Job: insulate one tooth of a 200 V servo stator and carry its coil, 64 turns of 0.56 mm wire. The coil is wound off the motor, then pushed onto the tooth from outside and later potted in epoxy.

Datum: motor axis and the middle of the core's length, in mm.
- Tooth: 6 wide, core 38 long, within half a sheet (0.25). The tooth's shoe ends at radius 18.3 and the outer ring starts at 32.
- Neighbours: the same coils at 30° pitch; leave 0.5 between them.
- Circuit board: starts 24 from the middle, 1.2 thick, with two 1.4 holes for this coil on the tooth's centreline at radii 18.1 and 32.2. The wire's two ends must reach it.
- At the other end there is also 24 to the potting's face.

The winding may reach 122 °C. Twelve a motor, 240,000 a year.

Every tenth of wall costs copper, so the tube is 0.8 to 0.9 mm thick. Glass-filled, flame-retardant PBT fills that wall, stands the heat and takes the winding pressure. At 240,000 a year it is injection moulded.

Two cheeks, 1 mm thick, leave 11.5 mm for the wire. Their widths follow the 30° wedge, less half the 0.5 mm gap. They end 23.4 mm from the middle.

The passage tapers by 0.6 degrees for the slide that forms it. It is widest, with a 0.3 mm chamfer, at the end that meets the tooth first. At its narrow end it clears the tooth by 0.1 mm a side and the core by 0.35 mm at each end, which covers the stack's tolerance.

Two bosses hold 1 mm terminal pins, moulded in 2.5 mm deep at the board's radii. The wire wraps round them in the 0.6 mm under the board. The cheeks' roots have 0.4 mm radii.

The model, in CadQuery:

```python
"""Bobbin. The origin lies on the motor's axis, in the middle of the stack; the tooth points along +y."""

from math import radians, tan
import cadquery as cq

TEETH = 12
LAMINATION = 0.5
SHEETS = 76
STACK = LAMINATION * SHEETS
TOOTH_WIDE = 6
SHOE_AT = 18.3
YOKE_AT = 32
BOBBIN_WALL, BOBBIN_PLAY, BOBBIN_DRAFT, BOBBIN_LEAD_IN, OVERHANG = 0.8, 0.1, 0.6, 0.3, 4.4
BOBBIN_R = BOBBIN_WALL / 2  # in the passage's corners, where it clears the tooth's, and at the cheeks' roots
END_PLAY = 0.35  # at each end of a bobbin: the sheets are stacked to height, varnish included, within half a sheet
COIL_FROM = 19.4
COIL_TO = 30.9
COIL_GAP = 0.5
PIN_D = 1
PIN_DEEP = 2.5
PIN_RADII = (18.1, 32.2)
PIN_BOSS = 2.4
BOBBIN_END = STACK / 2 + OVERHANG


def slope(angle):
    return tan(radians(angle))


def slot_half(radius):
    """How far a coil may reach from its tooth's middle."""
    return radius * slope(180 / TEETH) - COIL_GAP / 2


TUBE_FROM, TUBE_TO = SHOE_AT + BOBBIN_PLAY, YOKE_AT - BOBBIN_PLAY
TUBE_TAPER = (TUBE_TO - TUBE_FROM) * slope(BOBBIN_DRAFT)
PASSAGE = (TOOTH_WIDE + 2 * (BOBBIN_PLAY + TUBE_TAPER), STACK + 2 * (END_PLAY + TUBE_TAPER))
TUBE, TUBE_R = (PASSAGE[0] + 2 * BOBBIN_WALL, PASSAGE[1] + 2 * BOBBIN_WALL), BOBBIN_R + BOBBIN_WALL
CHEEKS = ((TUBE_FROM, COIL_FROM, slot_half(TUBE_FROM)), (COIL_TO, TUBE_TO, slot_half(COIL_TO)))


def across_tooth(radius):
    return cq.Plane(origin=(0, radius, 0), xDir=(1, 0, 0), normal=(0, 1, 0))


def rounded_rect(width, height, radius):
    return cq.Sketch().rect(width, height).vertices().fillet(radius)


def bobbin_passage():
    """The tooth's way: widest, and chamfered, at the end that goes on first."""
    sections = [
        rounded_rect(PASSAGE[0] + 2 * more, PASSAGE[1] + 2 * more, BOBBIN_R + more).moved(cq.Location((0, 0, radius)))
        for radius, more in ((0, BOBBIN_LEAD_IN), (TUBE_FROM, BOBBIN_LEAD_IN), (TUBE_FROM + BOBBIN_LEAD_IN, 0), (TUBE_TO, -TUBE_TAPER))
    ]
    return cq.Workplane(across_tooth(0)).placeSketch(*sections).loft(ruled=True)


def cheek_root(radius):
    x, z = TUBE[0] / 2 + 0.1, TUBE[1] / 2 + 0.1
    return cq.selectors.BoxSelector((-x, radius - 0.1, -z), (x, radius + 0.1, z))


bobbin = (
    cq.Workplane(across_tooth(COIL_FROM - 0.3))
    .placeSketch(rounded_rect(*TUBE, TUBE_R))
    .extrude(COIL_TO - COIL_FROM + 0.6)
)
for inner, outer, half_width in CHEEKS:
    cheek = (
        cq.Workplane("YZ")
        .moveTo((inner + outer) / 2, 0)
        .rect(outer - inner, 2 * BOBBIN_END)
        .extrude(half_width, both=True, taper=BOBBIN_DRAFT)
    )
    bobbin = bobbin.union(cheek)
bobbin = bobbin.edges(cheek_root(COIL_FROM) + cheek_root(COIL_TO)).fillet(BOBBIN_R)

pins = cq.Workplane("XY", origin=(0, 0, -BOBBIN_END)).pushPoints([(0, radius) for radius in PIN_RADII])
pin_bosses = pins.box(PIN_BOSS, PIN_BOSS, PIN_DEEP + 1, centered=(True, True, False))
pin_holes = pins.circle(PIN_D / 2).extrude(PIN_DEEP)

result = bobbin.union(pin_bosses).cut(bobbin_passage()).cut(pin_holes)
```
